We need 1,000 covers a year for a cabinet power supply. In mm: x from the middle, y back from a line 14.5 before the front bolts, z up from the plate.

- Base ears: tops at z 1.5. M4 bolts with 9 mm washers at x ±57.5, y 14.5 and 72.5; M3 screws at x ±57, y 39.5. The base sets the bolts' position.
- Base end walls: back faces at y -0.2 and 78.8; tops z 48.5 from x -35.1 to 50.6, at most z 18 left of that.
- Ribbon header, plugged from above: x -48.75 to -39.85, y 47.35 to 67.65, top z 15.6.
- Two 3 mm lamps, to be seen: x -47 and -42, y 37.5, tips z 19.3.
- 3 W to shed, helped by the end walls' 0.008 m²; air 50 °C, surface below 70 °C.
- Earthed, IP20, under 0.2 kg.

A plain box 51 mm high, as the end walls ask, would put the ribbon header's rim 35 mm down a hole. So the left side steps down to 20 mm. The rim then lies 4.4 mm deep, and the lamps end inside 3.6 mm holes. The window runs through the step's bend, since under 2 mm of flat would remain beside it.

I use 1 mm DC01 steel, laser cut, bent eight times at 0.5 mm radius and zinc plated. About 220 x 79 mm of sheet weighs 0.14 kg; 2 mm sheet would break the limit. With the end walls it has 0.025 m², so at 10 W/m²K, 3 W gives 3 / (0.025 x 10) = 12 K.

The flanges lie on the ears, so the bolts clamp and earth them. Their 7 mm holes leave the base to set the position, and the washers still span them. A lip at each end overlaps its wall by 3.5 mm, 0.2 mm away.

The part in CadQuery (millimetres):

```python
"""Cover."""

import cadquery as cq

width, depth, height = 126, 79, 51
cover_t = 1
cover_r = 0.5
tray_t = 1.5
side_x, step_x, step_z = 52, -36.5, 20
flange_z = tray_t + cover_t
lip_x, lip_len, lip_h = (step_x + side_x) / 2, 76.5, 6  # height of the lips
notch_d = 1
window_x, window_y, window_len = -39.5, 57.5, 23  # inner edge of the window
lamp_hole, fail_at, supply_at = 3.6, (-47, 37.5), (-42, 37.5)
ear_x = 57.5
mount_ys = (14.5, 72.5)
flange_hole = 7
mounts = [(x, y) for x in (-ear_x, ear_x) for y in mount_ys]
cover_screw_x = width / 2 - 6
cover_hole = 4
cover_screws = [(x, depth / 2) for x in (-cover_screw_x, cover_screw_x)]
wall_mid, riser_mid = side_x - cover_t / 2, step_x + cover_t / 2
flange_mid, step_mid, top_mid = (z - cover_t / 2 for z in (flange_z, step_z, height))
front_lip, rear_lip = notch_d - cover_t / 2, depth + cover_t / 2
cover_line = [(-width / 2, flange_mid), (-wall_mid, flange_mid), (-wall_mid, step_mid), (riser_mid, step_mid),
              (riser_mid, top_mid), (wall_mid, top_mid), (wall_mid, flange_mid), (width / 2, flange_mid)]
lip_line = [(front_lip, height - lip_h), (front_lip, top_mid), (rear_lip, top_mid), (rear_lip, height - lip_h)]


def folded(section, line, t, r):
    """Section of a sheet that is folded along its middle line."""
    bend_r = r + t / 2
    for side in (line, line[::-1]):  # up one skin of the sheet and back down the other
        points = [cq.Vector(*p) for p in side]
        runs = [(b - a).normalized() for a, b in zip(points, points[1:])]
        skins = [cq.Vector(-d.y, d.x) * (t / 2) for d in runs]
        if side is line:
            start = points[0] + skins[0]
            section = section.moveTo(start.x, start.y)
        for i, corner in enumerate(points[1:-1]):
            a = corner - runs[i] * bend_r + skins[i]
            b = corner + runs[i + 1] * bend_r + skins[i + 1]
            section = section.lineTo(a.x, a.y).tangentArcPoint((b.x, b.y), relative=False)
        a, b = points[-1] + skins[-1], points[-1] - skins[-1]
        section = section.lineTo(a.x, a.y)
        if side is line:
            section = section.lineTo(b.x, b.y)
    return section.close()


cover = folded(cq.Workplane("XZ"), cover_line, cover_t, cover_r).extrude(-depth)
cover = cover.cut(
    cq.Workplane(origin=(lip_x, depth / 2, height - cover_t / 2)).box(lip_len, depth, cover_t)
)
# shallow corner notches beside the front lip
cover = cover.cut(
    cq.Workplane(origin=(lip_x, 0, height - (cover_t + cover_r) / 2))
    .box(side_x - step_x, 2 * notch_d, cover_t + cover_r)
)
lips = folded(cq.Workplane("YZ", origin=(lip_x, 0, 0)), lip_line, cover_t, cover_r).extrude(lip_len / 2, both=True)
cover = cover.union(lips)
# the window runs through the step's bend
cover = cover.cut(
    cq.Workplane(origin=(-side_x, window_y, step_z - cover_t - cover_r))
    .box(side_x + window_x, window_len, cover_t + cover_r, centered=(False, True, False))
)
above = cq.Workplane("XY", origin=(0, 0, height))
for places, d in ((mounts, flange_hole), (cover_screws, cover_hole), ([fail_at, supply_at], lamp_hole)):
    cover = cover.copyWorkplane(above).pushPoints(places).hole(d)

result = cover
```
